A picker's arm travels along this cantilever. Take the bracket's vertical face as the rear datum, with x and height from the centre of the rail's seat. A size 15 rail, 500 mm long, lies underneath from 26 to 526 mm out, on eight M4 screws at 60 pitch, the last 40 mm from the front. M5 screws enter the rear end at (-18, 74), (18, 74), (0, 16) and (-11, 98), and the front end at the first three. A slot nut, 10 x 4 mm with M5, must slide along the right side at height 8.5; three M4 hose clips go on the left at height 74. The carriage passes at x = 35 and at height 116. The arm puts 85 N at 400 mm out and 79 mm to the right, with jolts of 350 N. 400 a year.

The load hangs beside the beam, so it twists: 350 N x 0.079 m = 28 N m. That calls for a closed section. An extrusion in 6063-T6 also gives me the screw ports and the nut's slot along its whole length, and leaves only sawing, drilling and tapping.

The outside is 54 wide and 111 high, inside the carriage's path, and 526 long. The side walls are 2.5 mm on the left and 3 on the right. Counting just these two, as 2.5 mm and 100 high, 85 N at 400 mm bends the beam less than 0.1 mm.

A rib 12 mm wide stands over the rail and leaves 14 mm of metal below its screw port, so the M4 threads get 10.5 mm. A 3 mm web ties the sides at height 74 and thickens round its two ports. The clip screws go in at that height, where they find about 7 mm of metal. The T-slot has a 5.3 mm mouth behind 2 mm lips. Four shallow flutes run along the right side.

The part in build123d (millimetres):

```python
"""Beam. The origin is the picker's swing axis: the bracket's face is at y = -86, the centre of the rail's seat at x = -69, z = -16, and the beam runs out toward -y."""

import math
from typing import NamedTuple
from build123d import *

PX = (1, 0, 0)
PY = (0, 1, 0)
NY = (0, -1, 0)
UP = (0, 0, 1)
COARSE = {3: 0.5, 4: 0.7, 5: 0.8, 6: 1, 8: 1.25, 10: 1.5, 12: 1.75}  # ISO 261
PORT_D = 9.728
PORT_CORE = 8.8
DRILL_POINT = 140


class Hole(NamedTuple):
    """A hole from its mouth at, along way. kind: drill, flat, ream, bore or tap. sink: a counterbore's diameter and depth."""
    at: tuple
    way: tuple
    d: float
    depth: float
    kind: str = "drill"
    through: bool = False
    sink: tuple = (0, 0)
    pitch: float = 0
    core: float = 0
    drilled: float = 0
    lead: float = 0
    point: float = DRILL_POINT


def tapped(at, way, d, depth, through=False, pitch=0, drilled=0, sink=(0, 0)):
    pitch = pitch or COARSE[d]
    core = PORT_CORE if d == PORT_D else round((d - pitch) * 10 + 0.01) / 10
    return Hole(at, way, d, depth, "tap", through, sink, pitch, core, drilled or (depth if through else depth + math.ceil(2.5 * pitch)))


FACE_Y = -86
BEAM_LEFT, BEAM_RIGHT, BEAM_FOOT, BEAM_TOP, BEAM_KNEE, BEAM_SLOPE = -96, -42, -16, 95, 65, 10
BEAM_L, BEAM_WALL, BEAM_SOLE = 526, 2.5, 9
BEAM_END = FACE_Y - BEAM_L
BEAM_X = (BEAM_LEFT + BEAM_RIGHT) / 2
BEAM_FLUTES = (8, 22, 36, 50)
T_SLOT_Z, T_MOUTH, T_LIP, T_WIDE, T_DEEP = -7.5, 5.3, 2, 10.3, 4.5  # for the slot nut
BEAM_PORTS = [(-87, 58), (-51, 58), (BEAM_X, 0), (-80, 82)]
CAP_PORTS = BEAM_PORTS[:3]
RAIL_PITCH = 60
RAIL_SCREWS = [BEAM_END + 40 + k * RAIL_PITCH for k in range(8)]
BEAM_RAIL_HOLES = [tapped((BEAM_X, y, BEAM_FOOT), UP, 4, 10.5) for y in RAIL_SCREWS]
BEAM_END_HOLES = [tapped((x, FACE_Y, z), NY, 5, 15) for x, z in BEAM_PORTS] + [tapped((x, BEAM_END, z), PY, 5, 15) for x, z in CAP_PORTS]
HOSE_CLIPS_Y = (-135, -285, -435)
BEAM_CLIP_HOLES = [tapped((BEAM_LEFT, y, BEAM_PORTS[0][1]), PX, 4, 7.8, True) for y in HOSE_CLIPS_Y]


def on(at, normal, x=None):
    return Location(Plane(origin=at, z_dir=normal, x_dir=x))


def hole_profile(h):
    """Radius and depth of each step of a hole."""
    r, mouth = h.d / 2, 0.2 * (h.kind != "tap" or h.through)
    steps = [(h.sink[0] / 2, -mouth), (h.sink[0] / 2, h.sink[1]), (r, h.sink[1])] if h.sink[0] else [(r + h.lead, -mouth), (r + h.lead, 0), (r, h.lead)] if h.lead else [(r, -mouth)]
    steps.append((r, h.depth))
    if h.kind == "tap" and not h.through:
        steps += [(h.core / 2, h.depth), (h.core / 2, h.drilled)]
    r, end = steps[-1]
    point = 0 if h.through or h.kind in ("flat", "bore") else r / math.tan(math.radians(h.point / 2))
    return [(0, -mouth), *steps, (0, end + point)]


def turned(profile, mode=Mode.ADD, at=Location()):
    """Revolves points (radius, z) about the z of at."""
    plane = Plane(at)
    with BuildSketch(Plane(plane.origin, x_dir=plane.x_dir, z_dir=-plane.y_dir)) as section:
        Polygon(*profile, align=None)
    revolve(section.sketch, Axis(plane.origin, plane.z_dir), mode=mode)


def drill(*holes):
    for h in holes:
        turned(hole_profile(h), Mode.SUBTRACT, on(h.at, h.way))


def across(y):
    """The plane at y on which a sketch's two coordinates are x and z; it faces the front."""
    return Plane.XZ.offset(-y)


def rounded(points, plane=Plane.XY):
    """A sketch through corners (u, v, radius)."""
    with BuildSketch(plane) as outline:
        Polygon(*[p[:2] for p in points], align=None)
        for u, v, r in points:
            if r:
                fillet(outline.vertices().sort_by_distance((u, v, 0))[0], r)
    return outline.sketch


def beam_section():
    left, right, wall = BEAM_LEFT, BEAM_RIGHT, BEAM_WALL
    web, slot_back, slot_top = BEAM_PORTS[0][1], right - T_LIP - T_DEEP - wall, T_SLOT_Z + T_WIDE / 2 + wall
    with BuildSketch() as section:
        add(rounded([(left, BEAM_FOOT, 3), (right, BEAM_FOOT, 3), (right, BEAM_KNEE, 20), (right - BEAM_SLOPE, BEAM_TOP, 6), (left, BEAM_TOP, 4)]))
        add(rounded([(left + wall, BEAM_FOOT + BEAM_SOLE - 4, 2), (BEAM_X - 6, BEAM_FOOT + BEAM_SOLE - 4, 2), (BEAM_X - 6, 6, 5), (BEAM_X + 6, 6, 5), (BEAM_X + 6, BEAM_FOOT + BEAM_SOLE - 4, 2),
                     (slot_back, BEAM_FOOT + BEAM_SOLE - 4, 1), (slot_back, slot_top, 2), (right - wall - 0.5, slot_top, 1), (right - wall - 0.5, web - 5, 2), (right - 15, web - 5, 2), (right - 15, web - 1.5, 1),
                     (left + 15, web - 1.5, 1), (left + 15, web - 5, 2), (left + wall, web - 5, 2)]), mode=Mode.SUBTRACT)
        x, z = BEAM_PORTS[3]
        add(rounded([(left + wall, web + 5, 2), (left + 15, web + 5, 2), (left + 15, web + 1.5, 1), (right - 15, web + 1.5, 1), (right - 15, web + 5, 2), (right - wall - 0.5, web + 5, 1),
                     (right - BEAM_SLOPE - wall, BEAM_TOP - wall, 3), (x + 5, BEAM_TOP - wall, 2), (x + 5, z - 5, 4), (x - 5, z - 5, 4), (x - 5, BEAM_TOP - wall, 2), (left + wall, BEAM_TOP - wall, 2)]), mode=Mode.SUBTRACT)
        with Locations(*BEAM_PORTS):
            Circle(2.1, mode=Mode.SUBTRACT)
        with Locations(*[(right + 0.8, z) for z in BEAM_FLUTES]):
            Circle(1.6, mode=Mode.SUBTRACT)
        with Locations((right - T_LIP - T_DEEP / 2, T_SLOT_Z)):
            RectangleRounded(T_DEEP, T_WIDE, 0.5, mode=Mode.SUBTRACT)
        with Locations((right, T_SLOT_Z)):
            Rectangle(2 * T_LIP + 2, T_MOUTH, mode=Mode.SUBTRACT)
    return section.sketch


with BuildPart() as beam:
    extrude(across(FACE_Y) * beam_section(), BEAM_L, dir=NY)
    drill(*BEAM_RAIL_HOLES, *BEAM_END_HOLES, *BEAM_CLIP_HOLES)

result = beam.part
```
